Each of our 20 wafer cleaning stations a year pushes its chemicals out of their canisters with nitrogen. This short line takes the gas from a solenoid valve to the pressure regulator, both fixed to the front of one upright plate.

Datum is the floor of the valve's outlet socket, which faces up, 20 mm in front of the plate. The regulator's inlet socket faces left. Its floor lies 250 mm above the datum and 40 mm to the right, at the same distance from the plate. Both sockets are compression fittings for 8 mm tube and grip its last 12 mm, which has to be straight and round.

The gas is clean and dry, at 3 bar and room temperature. The line doesn't move. Canisters of dilute ammonia and peroxide stand in the same cupboard, so expect vapour and the odd drip on the outside.

The two sockets lie in one plane at right angles, so a single bend joins them: 250 mm up, then 40 mm to the right.

The short leg decides the radius. Of its 40 mm the fitting grips 12, which leaves 28 mm for the bend. A radius of 18 mm uses up 18 of those and keeps 10 mm straight in front of the nut, so the ferrule closes on round tube. Any radius over 28 mm would run into the fitting.

The tube is PFA, 8 mm outside with a 1 mm wall. It stands the vapours in the cupboard and keeps the gas clean. At 3 bar the wall carries 0.3 x 7/2 = 1 MPa. The bend is formed hot, so the tube stays in shape and doesn't lever on the fittings as a sprung one would.

Cut length is 290 - 7.7 = 282 mm, the second figure being what the bend saves at the corner.

CAD program (build123d, mm):

```python
"""Regulator feed tube."""

from build123d import *

WALL = 10  # polypropylene sheet
HALF = 600
INSIDE = HALF - WALL
DEPTH = 1100
BASE = 60  # skirt over the floor
RIM = BASE + 885
DECK = RIM - 55
BACK_Y = 880
PLENUM_Y = 780
VALVE_PLATE_Y = 800
DRAIN_Z = 200
ARM_X, ARM_Y, BAR_Z = -438, 690, 1039
BAR_TAIL = 55
PLUG_HEAD = 3
TUBING, TUBING_BEND, LOOP_DROP = (8, 1), 18, 50  # PFA 8 x 6
FITTING_H, FITTING_GRIP = 32, 12
VALVE_L = 100
VALVE_AXIS = 27
VALVE_X, VALVE_Z = -458, (1297, 1191)
SIDE_VALVE_Y, SIDE_VALVE_Z = 600, 1232
VALVE_Y = PLENUM_Y - WALL - VALVE_AXIS
SIDE_VALVE_X = -INSIDE + WALL + VALVE_AXIS
UNION_H = 26
UNION_TAIL = 32
UNIONS = {"chemical in": (-380, 772), "water in": (-380, VALVE_Y), "nitrogen in": (-566, 636),
          "chemical out": (-562, 758), "water out": (-566, 724), "nitrogen out": (-568, ARM_Y)}  # with room for a spanner
RINSER_Y = 242
HEADER_X, FEED_Z, FEED_END = 555, 590, BACK_Y + 30
FEEDS = {"spray": (HEADER_X, RINSER_Y), "fill": (320, 330), "holding": (250, 700)}  # where each feed pipe turns up
LINE_OFF, LINK = 20, 55  # the lines' axes over the valve plate; a straight link between two fittings
FRONT_LINE, REAR_LINE = VALVE_PLATE_Y - LINE_OFF, VALVE_PLATE_Y + WALL + LINE_OFF
LINE_PITCH = 75
PILOT_Z = 480
PILOT_HALF = 42
LINE_X = {name: -455 + LINE_PITCH * k for k, name in enumerate(("nitrogen", "first chemical", "second chemical", "water", "spray", "fill", "holding"))}
INLET_VALVE = (-135, 240)  # it lies level under the manifold, and shuts all the water off
TEE_HALF, FILTER_HALF, HEATER_HALF, REGULATOR_HALF, CHECK_VALVE_H, SWIVEL_H = 28, 50, 112, 20, 46, 36
FITTING_FLOOR = FITTING_H - FITTING_GRIP
CHEMICAL_TEE_Z = PILOT_Z + PILOT_HALF + LINK + TEE_HALF - 2 * FITTING_GRIP
FILTERS = [(LINE_X["nitrogen"], PILOT_Z - PILOT_HALF - LINK - FILTER_HALF + 2 * FITTING_GRIP),
           (LINE_X["first chemical"], CHEMICAL_TEE_Z + TEE_HALF + LINK + FILTER_HALF - 2 * FITTING_GRIP)]
WATER_BLOCK = ((LINE_X["water"] + LINE_X["holding"]) / 2, PILOT_Z - PILOT_HALF + FITTING_GRIP - LINK - FITTING_FLOOR - LINE_OFF)
GAS_REGULATOR = (-375, 570)
GAS_VALVE = (LINE_X["nitrogen"], 290)
MIXER_SQ = 50
MIXER_H = 44
MIXER_Z = 791
HEATER_AT, HEATER_OFF, HEATER_AXIS, HEAT_SHIELD = (-475, 690), 50, 40, (120, 230, 1.52)
SHIELD_Y = VALVE_PLATE_Y + WALL + HEATER_OFF
TANK_LINES = {"holding": 970, "fill": 995, "spray": 1020}  # y at which each crosses the chase
INLETS = {"water": (INLET_VALVE[0] + 80, INLET_VALVE[1]), "return": (LINE_X["holding"], DRAIN_Z), "nitrogen": (LINE_X["nitrogen"], DRAIN_Z), "air": (160, 1090)}
CUT = Mode.SUBTRACT


def tube_routes():
    """The corners of each formed tube, from the floor of one fitting to the floor of the next."""
    port, deck = VALVE_L / 2 + FITTING_H - FITTING_GRIP, DECK + UNION_H - FITTING_GRIP
    upper, lower = VALVE_Z
    down = {name: [(*at, deck + 32), (*at, deck)] for name, at in UNIONS.items()}
    tail, turn = ARM_X - BAR_TAIL - FITTING_H, deck + 36
    return {
        "Chemical supply tube": [(VALVE_X + port, VALVE_Y, upper), (-340, VALVE_Y, upper), (-300, 764, 1040), (-298, UNIONS["chemical in"][1], turn),
                                 (*UNIONS["chemical in"], turn), down["chemical in"][1]],
        "Water supply tube": [(VALVE_X + port, VALVE_Y, lower), (-338, VALVE_Y, lower), (-306, VALVE_Y, 1040), (-304, VALVE_Y, turn), (*UNIONS["water in"], turn), down["water in"][1]],
        "Chemical delivery tube": [(VALVE_X - port, VALVE_Y, upper), (UNIONS["chemical out"][0], VALVE_Y, upper), (*UNIONS["chemical out"], lower + 40), down["chemical out"][1]],
        "Water delivery tube": [(VALVE_X - port, VALVE_Y, lower), (UNIONS["water out"][0], VALVE_Y, lower), (*UNIONS["water out"], lower - 90), down["water out"][1]],
        # it passes behind the light curtain's last beam
        "Nitrogen supply tube": [(SIDE_VALVE_X, SIDE_VALVE_Y - port, SIDE_VALVE_Z), (SIDE_VALVE_X, 484, SIDE_VALVE_Z), (-543, 496, 1165), (-543, 590, 1075), *down["nitrogen in"]],
        "Nitrogen delivery tube": [(SIDE_VALVE_X, SIDE_VALVE_Y + port, SIDE_VALVE_Z), (SIDE_VALVE_X, 706, SIDE_VALVE_Z), (*UNIONS["nitrogen out"], 1120), down["nitrogen out"][1]],
        # back under the bar and down the air table's hollow shaft, so that nothing bends as the arm swings
        "Bar feed tube": [(tail + FITTING_GRIP, ARM_Y, BAR_Z), (tail - TUBING_BEND - 5, ARM_Y, BAR_Z), (tail - TUBING_BEND - 5, ARM_Y, BAR_Z - LOOP_DROP),
                          (ARM_X, ARM_Y, BAR_Z - LOOP_DROP), (ARM_X, ARM_Y, MIXER_Z + MIXER_H + SWIVEL_H - FITTING_GRIP)],
    }


def hidden_routes():
    """The same for the lines under the deck"""
    grip, mixer = FITTING_GRIP, MIXER_Z + MIXER_H / 2
    deck, wall, check = DECK - UNION_TAIL + grip, DEPTH - UNION_TAIL + grip, CHECK_VALVE_H - grip
    valve, turn = PILOT_Z + PILOT_HALF - grip, 2 * TUBING_BEND
    heater = (HEATER_AT[0], SHIELD_Y + HEAT_SHIELD[2] + HEATER_AXIS)
    line = {name: (x, REAR_LINE) for name, x in LINE_X.items()}

    def crank(start, z0, across, end, z1):
        return [(*start, z0), (*start, across), (*end, across), (*end, z1)]

    def to_tank(name):
        x, y = FEEDS[name][0], TANK_LINES[name]
        return [(*line[name], valve), (*line[name], FEED_Z), (LINE_X[name], y, FEED_Z), (x, y, FEED_Z), (x, FEED_END + PLUG_HEAD + FITTING_FLOOR, FEED_Z)]

    (gas, gas_z), (inlet_x, inlet_z) = GAS_VALVE, INLET_VALVE
    return {
        "Water inlet tube": [(INLETS["water"][0], wall, inlet_z), (INLETS["water"][0], REAR_LINE, inlet_z), (inlet_x + PILOT_HALF - grip, REAR_LINE, inlet_z)],
        "Manifold feed tube": [(inlet_x - PILOT_HALF + grip, REAR_LINE, inlet_z), (*line["water"], inlet_z), (*line["water"], WATER_BLOCK[1] - LINE_OFF - FITTING_FLOOR)],
        "Water loop tube": [(LINE_X["holding"], wall, DRAIN_Z), (*line["holding"], DRAIN_Z), (*line["holding"], WATER_BLOCK[1] - LINE_OFF - check)],
        "Water riser tube": crank(line["water"], valve, 760, UNIONS["water in"], deck),
        "Spray line tube": to_tank("spray"),
        "Fill line tube": to_tank("fill"),
        "Holding line tube": to_tank("holding"),
        "Chemical branch tube": [(*line["second chemical"], valve), (*line["second chemical"], CHEMICAL_TEE_Z), (LINE_X["first chemical"] + TEE_HALF - grip, REAR_LINE, CHEMICAL_TEE_Z)],
        "Chemical riser tube": crank(line["first chemical"], FILTERS[1][1] + FILTER_HALF - grip, 790, UNIONS["chemical in"], deck),
        "Nitrogen inlet tube": [(gas, wall, DRAIN_Z), (gas, REAR_LINE + TEE_HALF - grip, DRAIN_Z)],
        "Nitrogen branch tube": [(*line["nitrogen"], DRAIN_Z + TEE_HALF - grip), (*line["nitrogen"], FILTERS[0][1] - FILTER_HALF + grip)],
        "Gas valve tube": [(gas, REAR_LINE - TEE_HALF + grip, DRAIN_Z), (gas, FRONT_LINE, DRAIN_Z), (gas, FRONT_LINE, gas_z - PILOT_HALF + grip)],
        "Regulator feed tube": [(gas, FRONT_LINE, gas_z + PILOT_HALF - grip), (gas, FRONT_LINE, GAS_REGULATOR[1]),
                                (GAS_REGULATOR[0] - REGULATOR_HALF - FITTING_FLOOR, FRONT_LINE, GAS_REGULATOR[1])],
        "Cold nitrogen tube": crank(line["nitrogen"], valve, 550, heater, HEATER_AT[1] - HEATER_HALF + grip),
        "Warm nitrogen tube": crank(heater, HEATER_AT[1] + HEATER_HALF - grip, deck - turn, UNIONS["nitrogen in"], deck),
        "Chemical mixing tube": crank(UNIONS["chemical out"], deck, MIXER_Z - check - turn, (ARM_X, ARM_Y), MIXER_Z - check),
        "Water mixing tube": [(*UNIONS["water out"], deck), (*UNIONS["water out"], mixer), (ARM_X, 796, mixer), (ARM_X, ARM_Y + MIXER_SQ / 2 + check, mixer)],
        "Nitrogen mixing tube": [(*UNIONS["nitrogen out"], deck), (*UNIONS["nitrogen out"], mixer), (ARM_X - MIXER_SQ / 2 - check, ARM_Y, mixer)],
    }


DECK_ROUTES, HIDDEN_ROUTES = tube_routes(), hidden_routes()
ROUTES = DECK_ROUTES | HIDDEN_ROUTES
name = "Regulator feed tube"

points = [Vector(p) - Vector(ROUTES[name][0]) for p in ROUTES[name]]
with BuildPart() as tube:
    with BuildLine() as path:
        FilletPolyline(*points, radius=TUBING_BEND) if len(points) > 2 else Line(*points)
    with BuildSketch(Plane((0, 0, 0), z_dir=points[1])):
        Circle(TUBING[0] / 2)
        Circle(TUBING[0] / 2 - TUBING[1], mode=CUT)
    sweep(path=path.line)

result = tube.part
```
